Each wing of a drone has an aileron 720 mm long that turns on a single removable axis, put in from the wing's root. That makes 60 a year. The axis passes a line of steel tubes with 1.6 mm bore and must reach through the last hinge rib, whose far face is 873.8 mm from the root face. Other hinge ribs stand at 148 and 508 mm. In the root face a slot runs 13 mm from the axis toward the leading edge, 1.9 mm wide and 1 mm deep, and deepens to 3 mm at the axis. The nacelle covers this face, 1 mm away, when the wing is on. The aileron lifts 20 N at 3 g and swings 20° up and 15° down, in rain and frost. A servo of 1 N m at most moves it by a rod on a 15 mm horn, about 50 mm inboard of the middle hinge rib.

Less than 1 mm may stick out of the root face, yet the axis must stay put in flight and come out by hand. A straight wire with a short bent leg does both. The leg lies in the slot and stands about 0.5 mm proud of it, and the nacelle shuts it in. With the wing off, it is the handle.

The wire is 1.5 mm thick, which leaves 0.1 mm of play in the bores. The servo's rod loads it more than the lift does: 1 N m on the 15 mm horn is 67 N. Even if a single section of 1.77 mm² took all of that and 10 N of lift, the shear would be about 44 MPa, which spring steel bears many times over. Stainless spring steel is chosen for straightness: the wire is pushed through nearly 900 mm of tubes and must not take a set.

It runs 876 mm from the bend's corner and so ends 2.4 mm beyond the last rib. The leg is 10 mm long, and the bend's 3 mm radius fits the deeper part of the slot. Both ends are chamfered by 0.5 mm, so the tip finds each next tube.

CAD program (CadQuery, mm):

```python
"""Aileron hinge wire. Pointed; its leg lies in the root rib, where the nacelle shuts it in, and draws it out when the wing is off"""

import cadquery as cq

HINGE_WIRE = 1.5
AILERON_WIRE = 876
WIRE_LEG = 10
WIRE_BEND = 3
WIRE_POINT = 0.5

path = (
    cq.Workplane("XY")
    .moveTo(0, -WIRE_LEG)
    .lineTo(0, -WIRE_BEND)
    .tangentArcPoint((WIRE_BEND, WIRE_BEND))
    .lineTo(AILERON_WIRE, 0)
)

wire = (
    cq.Workplane("ZX", origin=(0, -WIRE_LEG, 0))
    .circle(HINGE_WIRE / 2)
    .sweep(path)
    .faces("%PLANE")
    .edges()
    .chamfer(WIRE_POINT)
)

result = wire
```
